Floor of a bench robot's base that also carries its electrics; 400 a year. Datum: centre line and the deck's front edge. The base is 455 wide; the floor may run from −40 to 558.5. M4 screws go up into side rails at ±208 (75, 205, 335, 465) and a front nose at ±63 and ±190 (−22). Feet bolt through to the rails with M5 at ±208 (30, 515). Screwed from below: a supply at (139, 270), M4 on 50 x 150, and a circuit board at (−140, 225), M3 at ±50, with ±80 and −9. Screwed from above with M4: three drivers at x −20, y 156, 280 and 404, holes 112 apart along y; a filter at (160, 455) and a relay at (105, 122), holes 60 apart across. An M4 earth stud stands at (92, 495). A rear fan draws 38 m³/h in through the front of the floor. People lift the robot by this edge.

A flat sheet with 37 screw holes and a row of vents is a laser job. Steel DC01, 3 mm thick, gives M4 threads about four turns, so drivers, filter and relay screw straight in from above without nuts. The supply and the board's standoffs have their own threads and get plain holes.

The sheet is 450 x 590 mm, 2.5 inside the base at each side. The feet's screws pass through it into the rails, so the robot's weight doesn't bend it.

Air enters through 24 slots, 50 x 4 mm, in a row near the front, far from the fan, so it crosses the electrics. They open 4700 mm², and 38 m³/h passes at about 2.2 m/s. The lower outline and the slots get a 0.3 mm chamfer, since hands lift here. Zinc plating keeps the surface conductive for the earth stud.

The part in build123d (millimetres):

```python
"""Bottom plate."""

import math
from collections import namedtuple
from build123d import *

PITCH = {3: 0.5, 4: 0.7, 5: 0.8, 6: 1.0}
CLEARANCE = {3: 3.4, 4: 4.5, 5: 5.5, 6: 6.6}
DRILL_POINT = 0.3
LEAD_IN = 0.5
EDGE_BREAK = 0.3  # the chamfer on cut edges that a hand meets
DECK_L = 558.5
FLOOR_T, FLOOR_HALF, FLOOR_FRONT = 3, 225, -32  # bottom plate
FLOOR_SCREW_X, FLOOR_SCREW_YS, NOSE_SCREW_XS, NOSE_SCREW_Y = 208, (75, 205, 335, 465), (-190, -63, 63, 190), -22
FOOT_YS = (30, 515)
VENT_L, VENT_W, VENT_PITCH, VENT_COUNT, VENT_Y = 50, 4, 12, 24, 45
SUPPLY_AT, SUPPLY_SCREWS = (139, 270), (50, 150)
DRIVER_X, DRIVER_YS, DRIVER_SCREWS = -20, {"Y": 156, "X": 280, "Z": 404}, 112
FLOOR_EARTH_AT = (92, 495)
FILTER_AT, FILTER_SCREWS, RELAY_AT, RELAY_SCREWS = (160, 455), 60, (105, 122), 60
BOARD_AT = (-140, 225)
BOARD_SIZE = (110, 170)
BOARD_INSET = 5
BOARD_MID_POST = -9
DOWN = (0, 0, -1)
BOTH = (-1, 1)
STANDING = (Align.CENTER, Align.CENTER, Align.MIN)


def profile(points):
    """A face through (x, y) corners; a third number rounds that corner."""
    if sum(a[0] * b[1] - a[1] * b[0] for a, b in zip(points, [*points[1:], points[0]])) < 0:
        points = points[::-1]
    face = Face(Wire.make_polygon([(p[0], p[1], 0) for p in points]))
    for x, y, radius in (p for p in points if len(p) == 3):
        face = face.fillet_2d(radius, [min(face.vertices(), key=lambda corner: math.dist((corner.X, corner.Y), (x, y)))])
    return face


def square(across, along):
    return [(a * across / 2, b * along / 2) for a in BOTH for b in BOTH]


def turned(points):
    """A solid of revolution about z through (radius, z) corners."""
    with BuildPart() as part:
        with BuildSketch(Plane.XZ):
            add(profile(points))
        revolve(axis=Axis.Z)
    return part.part


Holes = namedtuple("Holes", "kind d depth along points blind head sink", defaults=(False, 0, 0))


def tapped(size, depth, along, points, blind=True):
    return Holes("tapped", size, depth, along, points, blind)


def pilot(row):
    """Diameter and depth of the drill that goes before a tap or reamer."""
    if row.kind == "tapped":
        return round(row.d - PITCH[row.d], 1), row.depth + 2 * PITCH[row.d] * row.blind
    return row.d - 0.2, row.depth + row.sink


def cut_holes(table):
    """Cuts each row of a hole table out of the part that is being built."""
    for row in table.values():
        with Locations(*[Plane(origin=p, z_dir=row.along) for p in row.points]):
            Cylinder(row.d / 2, row.depth, align=STANDING, mode=Mode.SUBTRACT)
            if row.blind:
                d, depth = pilot(row)
                add(turned([(0, 0), (d / 2, 0), (d / 2, depth), (0, depth + DRILL_POINT * d * (row.kind == "reamed"))]), mode=Mode.SUBTRACT)
            if row.kind == "counterbored":
                Cylinder(row.head / 2, row.sink, align=STANDING, mode=Mode.SUBTRACT)
            elif row.head:
                Cone(row.head / 2, row.d / 2 - 0.1, (row.head - row.d) / 2 + 0.1, align=STANDING, mode=Mode.SUBTRACT)


def sheet_holes(size, points):
    """Clearance holes in the sketch that is being built."""
    with Locations(*points):
        Circle(CLEARANCE[size] / 2, mode=Mode.SUBTRACT)


FLOOR_SCREWS = [(s * FLOOR_SCREW_X, y) for s in BOTH for y in FLOOR_SCREW_YS] + [(x, NOSE_SCREW_Y) for x in NOSE_SCREW_XS]
FOOT_POINTS = [(s * FLOOR_SCREW_X, y) for s in BOTH for y in FOOT_YS]
SUPPLY_POINTS = [(SUPPLY_AT[0] + x, SUPPLY_AT[1] + y) for x, y in square(*SUPPLY_SCREWS)]
BOARD_POSTS = square(*(size - 2 * BOARD_INSET for size in BOARD_SIZE)) + [(s * (BOARD_SIZE[0] / 2 - BOARD_INSET), BOARD_MID_POST) for s in BOTH]
STANDOFF_POINTS = [(BOARD_AT[0] + x, BOARD_AT[1] + y) for x, y in BOARD_POSTS]
VENT_XS = [(k - (VENT_COUNT - 1) / 2) * VENT_PITCH for k in range(VENT_COUNT)]
BOTTOM_PLATE_HOLES = {
    "drivers": tapped(4, FLOOR_T, DOWN, [(DRIVER_X, y + s * DRIVER_SCREWS / 2, FLOOR_T) for y in DRIVER_YS.values() for s in BOTH], blind=False),
    "filter and relay": tapped(4, FLOOR_T, DOWN, [(x + s * apart / 2, y, FLOOR_T) for (x, y), apart in ((FILTER_AT, FILTER_SCREWS), (RELAY_AT, RELAY_SCREWS)) for s in BOTH], blind=False),
}


def bottom_plate_flat():
    with BuildSketch() as flat:
        with Locations((0, (FLOOR_FRONT + DECK_L - LEAD_IN) / 2)):
            RectangleRounded(2 * FLOOR_HALF, DECK_L - LEAD_IN - FLOOR_FRONT, 4)
        sheet_holes(4, [*FLOOR_SCREWS, *SUPPLY_POINTS, FLOOR_EARTH_AT])
        sheet_holes(3, STANDOFF_POINTS)
        sheet_holes(5, FOOT_POINTS)
        with Locations(*[(x, VENT_Y) for x in VENT_XS]):  # air inlet
            SlotOverall(VENT_L, VENT_W, rotation=90, mode=Mode.SUBTRACT)
    return flat.sketch


with BuildPart() as part:
    extrude(bottom_plate_flat(), amount=FLOOR_T)
    under = part.faces().sort_by(Axis.Z)[0]  # the robot is lifted by this side
    vents = [wire for wire in under.inner_wires() if wire.length > VENT_L]
    chamfer([edge for wire in (under.outer_wire(), *vents) for edge in wire.edges()], EDGE_BREAK)
    cut_holes(BOTTOM_PLATE_HOLES)

result = part.part
```
